Our biped walks by tipping one foot on its outer edge to push the body over the other. You're designing the sole; one shape must serve both feet, 10,000 a year.

Datum: the floor point below the ankle axis, midway between two uprights.
- Ankle axis: fore and aft, 21.5 up.
- Uprights: 17 wide, 3 thick, middles 26.5 fore and aft, lower edges 4 up. Each has two tabs, 3 × 3 and 1.5 long, 10.6 apart, and an M3 nut starting 2.6 above its edge.
- Other ankle: 54 inboard. Keep 30 clear between the soles.

Tipped outward, the sole must raise the ankle by at least 10 mm. The robot's weight, 4.9 N at most, acts 113 up and 9 behind the datum; it mustn't tip backward before 10°. A leaning hand adds 50 N on a flat floor. Nothing may stick out below.

Width comes from the push. The sole reaches 25 mm outward of the ankle. On its rounded edge that lifts the axis from 21.5 to 32.7 mm, or 11.2 mm. Inward it stops at 8.5 mm, flush with the uprights, which leaves 37 mm between the feet.

Length comes from standing. At 63 mm the rear edge is 22.5 mm behind the weight, so the robot tips at atan(22.5 / 113) = 11°. It also leaves 3.5 mm beyond each upright.

The uprights set the thickness at 4 mm. Pockets 1.8 mm deep take their tabs from above, and countersinks from below hide the M3 heads. The holes are equally far fore and aft, so the sole turned half round fits the other foot, and one mould does for both.

It is moulded in ABS. With the whole weight on the outer edge, the overhang sees 4.9 × 16.5 = 81 N·mm, less than 1 MPa.

The model, in FreeCAD:

```python
"""Sole. The origin lies under the leg; turned half round it serves the other foot."""

import FreeCAD as App
import Part
from FreeCAD import Vector

LEG_T = 3  # thickness of the uprights and of the leg's plates
EDGE_R = 0.6  # round on the rim of every plate
M3_HOLE = 3.4
SERVO_UP = 4.3
CAP_H = 4
CAP_TOP = SERVO_UP + CAP_H
SPLINE_H = 3
ANKLE_PAD_H = 1.3
HORN_FLOOR = 1.2
HORN_TOP = CAP_TOP + SPLINE_H + HORN_FLOOR
LEG_W = 17
LEG_FRONT_Y = -24.3
SOLE_LEDGE = 3.5
SOLE_W, SOLE_T, SOLE_CORNER_R = 33.5, 4, 2
ANKLE_LUG_Y = LEG_FRONT_Y + LEG_T + ANKLE_PAD_H
FRONT_UPRIGHT_Y = ANKLE_LUG_Y - HORN_TOP  # inner face
REAR_UPRIGHT_Y = 17.5  # inner face
SOLE_L = REAR_UPRIGHT_Y - FRONT_UPRIGHT_Y + 2 * (LEG_T + SOLE_LEDGE)
SOLE_Y = (REAR_UPRIGHT_Y + FRONT_UPRIGHT_Y) / 2
TAB_W, TAB_H, TAB_PITCH, TAB_PLAY = 3, 1.5, 10.6, 0.3
CSK_D = 6.3  # ISO 7046 M3 head


def round_rim(plate):
    """Rounds both edges of a plate's outline."""
    rim = [e for e in plate.Edges if abs(e.Vertexes[0].Z - e.Vertexes[-1].Z) < 1e-6]
    return plate.makeFillet(EDGE_R, rim)


def tab_pockets(points):
    w, t, h = TAB_W + TAB_PLAY, LEG_T + TAB_PLAY, 2 * (TAB_H + TAB_PLAY)
    return [
        Part.makeBox(w, t, h, p + Vector(x - w / 2, -t / 2, -h / 2))
        for p in points
        for x in (-TAB_PITCH / 2, TAB_PITCH / 2)
    ]


FOOT_SCREW_Y = (FRONT_UPRIGHT_Y - LEG_T / 2, REAR_UPRIGHT_Y + LEG_T / 2)

sole = Part.makeBox(SOLE_W, SOLE_L, SOLE_T, Vector(-LEG_W / 2, -SOLE_L / 2, 0))
corners = [e for e in sole.Edges if abs(e.CenterOfMass.z - SOLE_T / 2) < 1e-6]
sole = sole.makeFillet(SOLE_CORNER_R, corners)
sole = round_rim(sole)
sole = sole.cut(tab_pockets([Vector(0, y - SOLE_Y, SOLE_T) for y in FOOT_SCREW_Y]))
for y in FOOT_SCREW_Y:
    sole = sole.cut(Part.makeCylinder(M3_HOLE / 2, SOLE_T + 2, Vector(0, y - SOLE_Y, -1)))
    # 90 degree countersink, open at the underside
    csk_h = (CSK_D - M3_HOLE) / 2
    sole = sole.cut(Part.makeCone(CSK_D / 2, M3_HOLE / 2, csk_h, Vector(0, y - SOLE_Y, 0)))

result = sole
Part.show(result)
```
